- Purpose: hold a plastic wiper bar beside the lifting hood of a wire saw, to cover the gap at the hood's rear edge.
- Datum: floor, machine middle, and the front of the upright splash wall.
- Wiper bar: z = 912 to 1,836. Its outer face lies at x = 588, with four M6 threads 43 mm ahead of the wall, 297 mm apart. It reaches in to x = 549, and from 6 to 63 mm ahead of the wall.
- Hood: its side wall at x = 545 moves up and down past the bar without touching it.
- Behind the splash wall a steel post covers x = 498 to 618.
- The other side of the machine is the mirror image.
- Load: the bar's weight of 2 kg; somebody may lean on the front edge with 200 N.
- Coolant splashes it all day.
- 80 a year.

An angle bent once from 2 mm stainless sheet does this with no welding. One leg stands off the wall and backs the wiper. The 38 mm foot lies on the wall and is screwed through it into the post. The bar leaves 4 mm over the foot, so these are M5 button heads, 2.75 mm high, and they go in before the bar. The foot ends at x = 552, which leaves 7 mm to the hood.

The strip is 924 mm long, like the bar. The standing leg is 103 mm deep. If somebody leans on its front edge with 200 N and only a quarter of the length works, the bend sees 200 x 101/(231 x 2²/6) = 131 MPa, so the thin sheet is enough.

Four 6.6 mm holes take the wiper's screws and four 5.5 mm holes the wall's, all laser cut at the same heights. The hole pattern is symmetrical about mid-length, so one part serves both sides: it is simply turned end for end.

The part in CadQuery (millimetres):

```python
"""Guide strip, as it stands on the right side.

The origin lies on its outer face (x = 590 from the machine's middle), at the splash wall's front and at mid-length (1,374 above the floor).
"""

import cadquery as cq

SKIN = 2
RIM_Z = 912
STRIP_X, STRIP_Y, STRIP_TOP = 590, -103, 1836
WIPER_Y = -43
STRIP_SCREWS = [297 * (i - 1.5) for i in range(4)]  # about the strip's middle
STRIP_FOOT_X = 568
CLEAR = {3: 3.2, 4: 4.5, 5: 5.5, 6: 6.6, 8: 9, 10: 11, 12: 13.5, 16: 17.5, 20: 22}

half = (STRIP_TOP - RIM_Z) / 2

# Section of bent sheet, with an inner bend radius of SKIN
strip = (
    cq.Workplane("XY")
    .moveTo(0, STRIP_Y)
    .lineTo(0, -2 * SKIN)
    .tangentArcPoint((-2 * SKIN, 0), relative=False)
    .lineTo(-38, 0)
    .lineTo(-38, -SKIN)
    .lineTo(-2 * SKIN, -SKIN)
    .tangentArcPoint((-SKIN, -2 * SKIN), relative=False)
    .lineTo(-SKIN, STRIP_Y)
    .close()
    .extrude(half, both=True)
)

wiper_holes = (
    cq.Workplane("YZ")
    .pushPoints([(WIPER_Y, z) for z in STRIP_SCREWS])
    .circle(CLEAR[6] / 2)
    .extrude(-SKIN)
)
foot_holes = (
    cq.Workplane("XZ")
    .pushPoints([(STRIP_FOOT_X - STRIP_X, z) for z in STRIP_SCREWS])
    .circle(CLEAR[5] / 2)
    .extrude(SKIN)
)

result = strip.cut(wiper_holes).cut(foot_holes)
```
